The rearmost ground roller of a crawler has no springing and takes the full blow when the laden machine drops off a kerb: 7 kN, radial, 68 mm from the hull wall. Design its fixed axle.

All positions are from the wall's outer face. A 12 mm S355 plate lies on the wall and carries the axle in a 25.6 mm hole; nothing may touch the wall behind it. The roller turns on two bearings:

- inner, 25 x 47 x 12, from 30 to 42
- outer, 20 x 42 x 12, from 94 to 106

An M16 lock nut, 19.6 high, holds the roller on from outside. It must clamp the outer bearing's inner ring, and the roller's outer half must come off for belt changes. End within 140. Mud and water. 50 a year.

Each bearing takes 3.5 kN, at 36 and 100 mm. At the inner bearing's shoulder that makes 3.5 x 6 + 3.5 x 70 = 266 N m, or 174 MPa in 25 mm. At the plate's face, 7 kN x 56 mm gives 148 MPa in the 30 mm collar. S355 yields at about twice the higher stress, and it welds to the plate without the hardening that a C45 axle would risk.

Beyond the plate the diameters step down outward, so everything slides on from one end. A 25 mm spigot starts 1 mm clear of the wall and is welded into the plate. Then come the 30 mm collar, a 24.97 mm journal to 94, and a 19.97 mm journal. The step at 94 is what the nut clamps the outer bearing against. That journal stops at 105, 1 mm short of the bearing's face, so the nut reaches the ring.

A thread relief and M16 thread end it at 127 mm. A centre hole in that end supports the bar during turning.

The model, in FreeCAD:

```python
"""Ground axle. Stepped down for its outer bearing, which the nut clamps on the step."""

from math import radians, tan

import FreeCAD as App
import Part
from FreeCAD import Vector

LEAD_IN = 0.5
SLIP = 0.03  # off a shaft that slides into its bore
RELIEF = {16: (13, 4), 20: (16.4, 5)}  # DIN 76 thread reliefs: diameter, width
CENTRE_D = 4
HULL_X = 230
TRACK_X = 298
WHEEL_BEARING = (20, 42, 12, 27)  # 6004-2RS
SPOOL_W = 76
ROLLER_THREAD_L = 21
GROUND_BEARING, GROUND_SHOULDER_D = (25, 47, 12, 32), 30  # 6005-2RS, next to the hull
BRACKET_T = 12


def stepped(*steps, start=0):
    """The corners (radius, z) of diameters that follow each other, each given as (diameter, length)."""
    corners = []
    for diameter, length in steps:
        corners += [(diameter / 2, start), (diameter / 2, start + length)]
        start += length
    return corners


def half_section(outside):
    """Half the section of a turned piece, between its outside and its axis, with a centre hole in its far end."""
    start, end = outside[0][1], outside[-1][1]
    inside = [(0, start), (0, end - CENTRE_D / 2 / tan(radians(30))), (CENTRE_D / 2, end)]
    points = [Vector(r, 0, z) for r, z in outside + inside[::-1]]
    return Part.Face(Part.makePolygon(points + points[:1]))


def rims(shape, *circles):
    """The circular edges about Z that are given as (diameter, z)."""
    return [e for e in shape.Edges if not e.Degenerated and isinstance(e.Curve, Part.Circle)
            and any(abs(e.Curve.Radius - d / 2) < 1e-3 and (e.Curve.Center - Vector(0, 0, z)).Length < 1e-3
                    for d, z in circles)]


ROLLER_SHOULDER = TRACK_X - SPOOL_W / 2 - HULL_X
ROLLER_END = ROLLER_SHOULDER + SPOOL_W + ROLLER_THREAD_L

inner, outer, relief, step = GROUND_BEARING[0] - SLIP, WHEEL_BEARING[0] - SLIP, RELIEF[16], SPOOL_W - WHEEL_BEARING[2]
section = half_section(stepped((GROUND_BEARING[0], BRACKET_T - 1), (GROUND_SHOULDER_D, ROLLER_SHOULDER - BRACKET_T),
                               (inner, step), (outer, WHEEL_BEARING[2] - 1),
                               relief, (16, ROLLER_THREAD_L + 1 - relief[1]), start=1))
axle = section.revolve(Vector(0, 0, 0), Vector(0, 0, 1), 360)
axle = axle.makeChamfer(LEAD_IN, rims(axle, (GROUND_BEARING[0], 1), (inner, ROLLER_SHOULDER + step),
                                      (outer, ROLLER_SHOULDER + SPOOL_W - 1)))
axle = axle.makeChamfer(1.5, rims(axle, (16, ROLLER_END)))

result = axle
Part.show(result)
```
